- Closes the lower end of a vertical torque motor and holds the spindle's lower bearings.
- Datum: lower face of the cast-iron motor housing, on the spindle axis, z up.
- Housing: 670 mm outside, free up to z +17. Eight M10 threads on a 638 circle, the first at 22.5° from the x axis.
- The stator's flange, 668 across, lies between housing and shield, down to z −15. The windings also end there, at 490 to 590 diameter.
- Bearings: a pair 140 × 190 × 24, from z −33 to +15. It must float axially. The bearings set the shield's centre.
- Two encoder heads hang from z −40 at x 0, y ±137.3, each on two M4 screws 24 apart along x.
- A slip ring's arm: two M6 screws at x 185, y ±18, z −40.
- A 16 mm motor lead passes at x 0, y 270. An M8 earth screw is needed.
- Radial bearing load up to 21 kN. Indoors, 10 to 35 °C.
- 12 a year.

The shield must hold a bearing true and carry 21 kN into the housing. I make it a sand casting in iron, which grows with the iron housing and gives the boss and rim in one piece.

The web is 20 mm thick and stays 5 mm below the windings. It thickens to 25 mm under the stator's flange, where the eight screws clamp. At 21 kN each screw passes 2.6 kN by friction.

A 240 mm boss surrounds the 190 mm bearing bore. The bore is plain for its full 65 mm, so the pair can float. The rim reaches 11 mm over the housing with a 670.4 mm register. That leaves 0.2 mm all round, so the bearings centre the shield before the screws are tightened.

Register and bearing seat are milled in one set-up, then the seat is ground. The flat underside at z −40 takes the encoder heads, the arm and the earth screw in tapped holes. A 25 mm hole passes the lead.

CAD program (CadQuery, mm):

```python
"""End shield, z up. The housing's lower face, z 0 in the brief, is at z 645 here."""

import math
import cadquery as cq

PITCH = {3: 0.5, 4: 0.7, 5: 0.8, 6: 1, 8: 1.25, 10: 1.5, 12: 1.75, 16: 2, 20: 1.5, 22: 1.5, 25: 1.5}
CLEARANCE = {3: 3.4, 4: 4.5, 5: 5.5, 6: 6.6, 8: 9, 10: 11, 12: 13.5, 16: 17.5}
DRILL_POINT = 0.3  # of the diameter, 118 degrees
DRAFT, CAST_R = 1.5, 6


def tan(degrees):
    return math.tan(math.radians(degrees))


def tapped_hole(d, depth):
    """A blind tapped hole with its core drilled deeper, from z 0 up."""
    r, core, drilled = d / 2, (d - PITCH[d]) / 2, depth + 2 * PITCH[d]
    wall = [(0, 0), (r, 0), (r, depth), (core, depth), (core, drilled), (0, drilled + 2 * core * DRILL_POINT)]
    return cq.Workplane("XZ").polyline(wall).close().revolve(360, (0, 0), (0, 1)).val()


BARREL_D = 670
AZ_STATOR_PILOT = 610
AZ_STATOR_LOW = 630
SHIELD_D, SHIELD_Z, SHIELD_T, SHIELD_LIP_Z, SHIELD_BOSS_D, SHIELD_BOSS_Z = 710, 605, 20, 656, 240, 670
STEADY_BEARING = (140, 190, 24)  # 71928, a pair that floats in a plain bore
SHIELD_REGISTER = BARREL_D + 0.4
READER = (18, 36, 32)
READER_GAP = 0.8
AZ_RING_D = 255
ARM_X = 160
LEAD_IN = 1  # the chamfer at the mouth of a milled bore

seat, web, land = STEADY_BEARING[1] / 2, SHIELD_Z + SHIELD_T, AZ_STATOR_PILOT / 2 - 5
lip = SHIELD_REGISTER / 2
boss_foot = SHIELD_BOSS_D / 2 + 6
section = [
    (seat + LEAD_IN, SHIELD_Z),
    (SHIELD_D / 2, SHIELD_Z),
    (SHIELD_D / 2 - (SHIELD_LIP_Z - SHIELD_Z) * tan(DRAFT), SHIELD_LIP_Z),
    (lip, SHIELD_LIP_Z),
    (lip, AZ_STATOR_LOW),
    (land, AZ_STATOR_LOW),
    (land - 5, web),
    (boss_foot, web),
    (SHIELD_BOSS_D / 2, SHIELD_BOSS_Z),
    (seat, SHIELD_BOSS_Z),
    (seat, SHIELD_Z + LEAD_IN),
]

shield = (
    cq.Workplane("XZ")
    .polyline(section)
    .close()
    .revolve(360, (0, 0), (0, 1))
    .edges()
    .filter(lambda e: e.geomType() == "CIRCLE" and abs(e.radius() - boss_foot) < 0.01)
    .fillet(CAST_R)
)

underside = cq.Workplane("XY", origin=(0, 0, SHIELD_Z))

shield_bolts = underside.polarArray(638 / 2, 22.5, 360, 8).circle(CLEARANCE[10] / 2).extrude(AZ_STATOR_LOW - SHIELD_Z)
arm_bolts = underside.pushPoints([(ARM_X + 25, y) for y in (-18, 18)]).circle(6 / 2).extrude(SHIELD_T)
lead_hole = underside.center(0, 270).circle(25 / 2).extrude(SHIELD_T)
earth_bolt = underside.center(-180, 180).circle(8 / 2).extrude(SHIELD_T)

# Two read heads opposite each other, which cancels the ring's run-out.
reader_y = AZ_RING_D / 2 + READER_GAP + READER[0] / 2
reader_hole = tapped_hole(4, math.ceil(40 - READER[2] + 2 * PITCH[4]))
reader_bolts = underside.rarray(24, 2 * reader_y, 2, 2).eachpoint(lambda place: reader_hole.moved(place))

result = shield.cut(shield_bolts).cut(arm_bolts).cut(lead_hole).cut(reader_bolts).cut(earth_bolt)
```
